Each slot of a 220 V inverter-fed motor's stator needs a piece that closes it towards the rotor, keeps the wires from coming out and insulates them from the tooth tips, at winding temperatures up to 130 °C. Measured from the motor's axis, the slot's 2 mm wide mouth runs from 18 to 19 mm, and the slot's paper lining starts at 19.1 mm, where its inner faces are 4.0 mm apart and spread by 10° each outward. The core is 100 mm long, the lining stands 2.5 mm out at both ends, the rotor's surface turns at 17.7 mm, and with 18 slots a motor the need is 54,000 pieces a year.

The piece has to insulate, stay in place without fixings and take as little room from the copper as it can. Aramid paper 0.25 mm thick does this and stands the 130 °C. A strip about 9 mm wide is die-cut and formed hot over a mandrel into a U.

The round back, 2.3 mm in radius, lies against the corners of the slot's mouth. It bulges 0.2 mm into the mouth and still stays 1.1 mm clear of the rotor.

The legs spread by 10° each, so they lie flat against the lining. They end 22.1 mm from the axis, 3 mm inside the lining's edge. Current creeping from the wires to the steel would have to travel those 3 mm between the two papers; a flat strip across the mouth would leave hardly any such path. The length is 105 mm, so the wedge protects the wires as far out as the lining does.

The part in FreeCAD (millimetres):

```python
"""Slot wedge."""

import math

import FreeCAD as App
import Part
from FreeCAD import Vector

CORE_L = 100
SLOTS = 18
SLOT_TOP = 19
SLOT_CENTRE = 25.4
SLOT_R = 3.3
LINER_T, LINER_TOP, CUFF = 0.25, SLOT_TOP + 0.1, 2.5
WEDGE_CENTRE, WEDGE_END = 21.1, LINER_TOP + 3  # a U of the same paper: its back lies against the tooth tips, and its legs end 3 inside the liner
WEDGE_R = SLOT_R - LINER_T - (SLOT_CENTRE - WEDGE_CENTRE) * math.sin(math.radians(180 / SLOTS))


def pear(small, large):
    """Two circles on X, each a centre and a radius, with the tangents between them."""
    lean = (large[1] - small[1]) / (large[0] - small[0])
    (x0, y0), (x1, y1) = [(x - r * lean, r * math.sqrt(1 - lean**2)) for x, r in (small, large)]
    edges = [
        Part.LineSegment(Vector(x0, y0, 0), Vector(x1, y1, 0)).toShape(),
        Part.Arc(Vector(x1, y1, 0), Vector(large[0] + large[1], 0, 0), Vector(x1, -y1, 0)).toShape(),
        Part.LineSegment(Vector(x1, -y1, 0), Vector(x0, -y0, 0)).toShape(),
        Part.Arc(Vector(x0, -y0, 0), Vector(small[0] - small[1], 0, 0), Vector(x0, y0, 0)).toShape(),
    ]
    return Part.Face(Part.Wire(edges))


def wedged_slot(inset):
    """The slot inside its liner, closed by the wedge's round back."""
    return pear((WEDGE_CENTRE, WEDGE_R - inset), (SLOT_CENTRE, SLOT_R - LINER_T - inset))


length = CORE_L + 2 * CUFF
outer = wedged_slot(0).extrude(Vector(0, 0, length))
inner = wedged_slot(LINER_T).extrude(Vector(0, 0, length))
wedge = outer.cut(inner).common(Part.makeBox(WEDGE_END, 2 * SLOT_R, length, Vector(0, -SLOT_R, 0)))

result = wedge
Part.show(result)
```
